Three of these jaws together grip the steel or aluminium mandrel of a blind rivet, 2.0 to 2.95 mm thick, and pull it with up to 7 kN until it snaps. Distances run back from the jaw's front end.

They sit in a hard case with a cone 12 degrees to the axis. When the jaws are shut, the cone's 7 mm mouth lies at 2.7 mm. Behind the cone the case is 12 mm across, and the jaws move outward by up to 0.95 mm.

From the front, a nosepiece spreads them with a 45 degree cone, 4.1 mm across at its end. From behind, a sprung pusher with a 3.6 mm bore and a 7.9 mm outside presses on them; its nose slopes at 30 degrees and starts at 10.8 mm when they are shut.

Shut, they must close to less than the thinnest mandrel. They work in oil and metal dust. At 10,000 tools a year, that makes 30,000 jaws.

Each jaw carries 7000 / 3 = 2.3 kN through its teeth. Nine of them, 0.9 mm apart and 0.35 deep, take about 260 N each. Their steep sides face backward, the way the jaw pulls. The crests follow a 1.5 mm radius, close to that of the thickest mandrel, and shut to a 1.5 mm gap, well under the thinnest.

The jaw is a 120 degree sector, 12.5 mm long. Its back follows the case's 12 degree cone up to 9.6 mm across, which becomes 11.5 when spread and still clears the 12 mm bore. The front end slopes at 45 degrees and the rear at 30, so nosepiece and pusher both wedge it outward.

Cutting teeth and slopes on 30,000 small sectors would be slow. I mould them from 16MnCr5 powder, parted along the flanks so that the teeth face the core. After sintering they are case hardened to bite steel, ground on the back to fit the cone, and blackened.

The part in FreeCAD (millimetres):

```python
"""Jaw. It lies about +x, between its two flanks. Its teeth face backward. Both ends slope: nosepiece and pusher wedge it outward."""

import FreeCAD as App
import Part
from FreeCAD import Vector
from math import radians, tan

SPREAD = 45
CASE_MOUTH = 7
CONE = 12
JAWS, JAW_PROUD, JAW_L, JAW_D, JAW_SLOPE, JAW_LAND = 3, 2.7, 12.5, 9.6, 30, 0.2
JAW_GAP, TOOTH_R, TOOTH_PITCH, TOOTH_H, FIRST_TOOTH, TEETH = 1.5, 1.5, 0.9, 0.35, 2.4, 9

JAW_FRONT = CASE_MOUTH / 2 - JAW_PROUD * tan(radians(CONE))
Z_AXIS = Vector(0, 0, 1)


def xz_face(points, y=0):
    corners = [Vector(x, y, z) for x, z in points]
    return Part.Face(Part.makePolygon(corners + corners[:1]))


# One sector of the cone, left 1 mm long for the sloping end
JAW_BACK = [(JAW_FRONT, 0), (JAW_D / 2, (JAW_D / 2 - JAW_FRONT) / tan(radians(CONE))), (JAW_D / 2, JAW_L + 1)]
sector = xz_face([(0, 0), *JAW_BACK, (0, JAW_L + 1)]).revolve(Vector(0, 0, 0), Z_AXIS, 360 / JAWS)
sector.rotate(Vector(0, 0, 0), Z_AXIS, -180 / JAWS)

# Side view between the two sloping ends
land = JAW_FRONT - JAW_LAND
rise = JAW_D / 2 * tan(radians(JAW_SLOPE))
side_view = xz_face([
    (0, land * tan(radians(SPREAD))),
    (JAW_D, (land - JAW_D) * tan(radians(SPREAD))),
    (JAW_D, JAW_L + rise),
    (0, JAW_L - rise),
], y=-JAW_D).extrude(Vector(0, 2 * JAW_D, 0))

root = TOOTH_R + TOOTH_H
crests = [FIRST_TOOTH + k * TOOTH_PITCH for k in range(TEETH)]
teeth = [corner for z in crests for corner in ((TOOTH_R, z), (TOOTH_R, z + 0.1), (root, z + 0.3))]
bore_x = JAW_GAP / 2 - TOOTH_R
bore_profile = [(0, 0), (root, 0), (root, FIRST_TOOTH - 0.6), *teeth, (root, JAW_L), (0, JAW_L)]
# Drawn on the -x side, so that the seam stays clear of the teeth
bore = xz_face([(bore_x - r, z) for r, z in bore_profile]).revolve(Vector(bore_x, 0, 0), Z_AXIS, 360)

result = sector.common(side_view).cut(bore)
Part.show(result)
```
